One side of a robot's wrist turns on this hollow pin, and a fast drive shaft runs through it. Distances count outward from the wrist housing's side face. The housing has a 40 mm bore and six M4 threads on a 49 mm circle. A thin ball bearing, 60 x 78 x 10 mm, sits in the fork from 5 to 15 mm. The shaft turns at up to 7,400 rpm in two bearings: 10 x 22 x 6, its inner face 19.5 mm inside the housing, and 12 x 24 x 6, from 11 to 17 mm, with a 1 mm wave washer behind it. Next inward comes a 12 x 22 x 7 shaft seal. Oil at up to 0.5 bar fills the housing and must not escape. A pulley begins at 23 mm. The wrist's load puts about 250 N on the fork's bearing. The pin must come out again for service; 1,500 are built a year.

Five round fits on one axis make this a lathe part. It is C45, blackened. The pilot, the 60 mm journal and the inner bearing's seat are turned in one chucking, so the wrist and the gear on the shaft share a centre.

A pilot of 39.96 mm reaches 19.5 mm into the housing. An O-ring groove with a 37 mm floor leaves 1.5 mm for a 2 mm cord, a squeeze of a quarter. The journal ends at a 64 mm collar, 2 mm thick, which holds the thin bearing's inner ring. The pin stops at 17 mm, 6 mm short of the pulley.

Inside, the shaft bearings' seats are 0.02 mm over size. The outer rings slide in, and the wave washer can take up the play. The seal has its own 22 mm seat between them.

Six counterbored holes take the M4 screws. Two M5 threads on the same circle let screws push the pin off the housing.

CAD program (OpenSCAD, mm):

```openscad
// Trunnion.

$fn = 96;
eps = 0.01;

CLEAR_M4 = 4.5;  // ISO 273 medium
PLAY = 0.04;  // clearance of pilots, taken off the spigot
// 6812, 6900 and 6901
THIN_BEARING = [60, 78, 10];
GEAR_BEARING = [10, 22, 6];
PULLEY_BEARING = [12, 24, 6];
SLIP = 0.02;  // every outer ring slides into its seat, H7, so that no press force crosses the balls
THIN_JOURNAL = THIN_BEARING[0] + 0.01;
WAVE_FITTED = 1;
MITRE_SEAL = [12, 22, 7];
O_GROOVE = [2.8, 1.5];
TRUNNION_O_RING = 37;
HUB_HALF = 44;
WRIST_BORE = 40;
TRUNNION_RING = 49;  // bolt circle of the screws and the jacking threads
TRUNNION_BEARING = 49;
TRUNNION_COLLAR = 2;
MITRE_BACK = 24;
MITRE_BORE = 10;
MITRE_SHIM = [MITRE_BORE, 16, 0.5];

MITRE_SHOULDER = MITRE_BACK + MITRE_SHIM[2];  // from the apex: what each gear's shim lies on
TRUNNION_NOSE = HUB_HALF - MITRE_SHOULDER;
TRUNNION_SHOULDER = TRUNNION_BEARING - HUB_HALF + THIN_BEARING[2];
TRUNNION_END = TRUNNION_SHOULDER + TRUNNION_COLLAR;
TRUNNION_PROFILE = [
    [(WRIST_BORE - PLAY) / 2 - 0.8, -TRUNNION_NOSE],
    [(WRIST_BORE - PLAY) / 2, 0.8 - TRUNNION_NOSE],
    [(WRIST_BORE - PLAY) / 2, 0],
    [THIN_JOURNAL / 2 - 0.8, 0],
    [THIN_JOURNAL / 2, 0.8],
    [THIN_JOURNAL / 2, TRUNNION_SHOULDER],
    [THIN_BEARING[0] / 2 + 2, TRUNNION_SHOULDER],
    [THIN_BEARING[0] / 2 + 2, TRUNNION_END]
];
TRUNNION_BORE = GEAR_BEARING[1] - 3;
TRUNNION_GROOVE_AT = -6;
GEAR_BEARING_TO = GEAR_BEARING[2] - TRUNNION_NOSE;
PULLEY_BEARING_AT = TRUNNION_END - PULLEY_BEARING[2];
MITRE_SEAL_AT = PULLEY_BEARING_AT - WAVE_FITTED;

// Places on a bolt circle, evenly spaced.
module ring(pcd, count, start = 0) {
    for (k = [0 : count - 1])
        rotate([0, 0, start + k * 360 / count])
            translate([pcd / 2, 0, 0])
                children();
}

// Half section of a bore from top to floor, with a lead-in chamfer.
module seat(d, top, floor, lead) {
    out = sign(top - floor);
    polygon([
        [-1, top + out * 0.5],
        [d / 2 + lead, top + out * 0.5],
        [d / 2 + lead, top],
        [d / 2, top - out * lead],
        [d / 2, floor],
        [-1, floor]
    ]);
}

module hole(d, top, floor) {
    translate([0, 0, floor])
        cylinder(d = d, h = top - floor);
}

module turned_body() {
    rotate_extrude($fn = 192)
        difference() {
            polygon(concat([[0, -TRUNNION_NOSE]], TRUNNION_PROFILE, [[0, TRUNNION_END]]));

            translate([-1, -TRUNNION_NOSE - 1])
                square([TRUNNION_BORE / 2 + 1, TRUNNION_NOSE + TRUNNION_END + 2]);

            // O-ring groove
            translate([TRUNNION_O_RING / 2, TRUNNION_GROOVE_AT - O_GROOVE[0] / 2])
                square([(WRIST_BORE - TRUNNION_O_RING) / 2 + 1, O_GROOVE[0]]);

            // seat of the gear's bearing
            seat(GEAR_BEARING[1] + SLIP, -TRUNNION_NOSE, GEAR_BEARING_TO, 0.4);
            // seat of the pulley's bearing
            seat(PULLEY_BEARING[1] + SLIP, TRUNNION_END, MITRE_SEAL_AT, 0.4);
            // seal seat
            seat(MITRE_SEAL[1], MITRE_SEAL_AT, MITRE_SEAL_AT - MITRE_SEAL[2], 0.3);
        }
}

difference() {
    turned_body();

    ring(TRUNNION_RING, 6) {
        // screw seats
        hole(8, TRUNNION_END + eps, TRUNNION_END - 5);
        // screw holes
        hole(CLEAR_M4, TRUNNION_END - 5 + 0.5, -1);
    }

    // jacking threads
    ring(TRUNNION_RING, 2, 90)
        hole(5, TRUNNION_END + 0.5, -2);
}
```
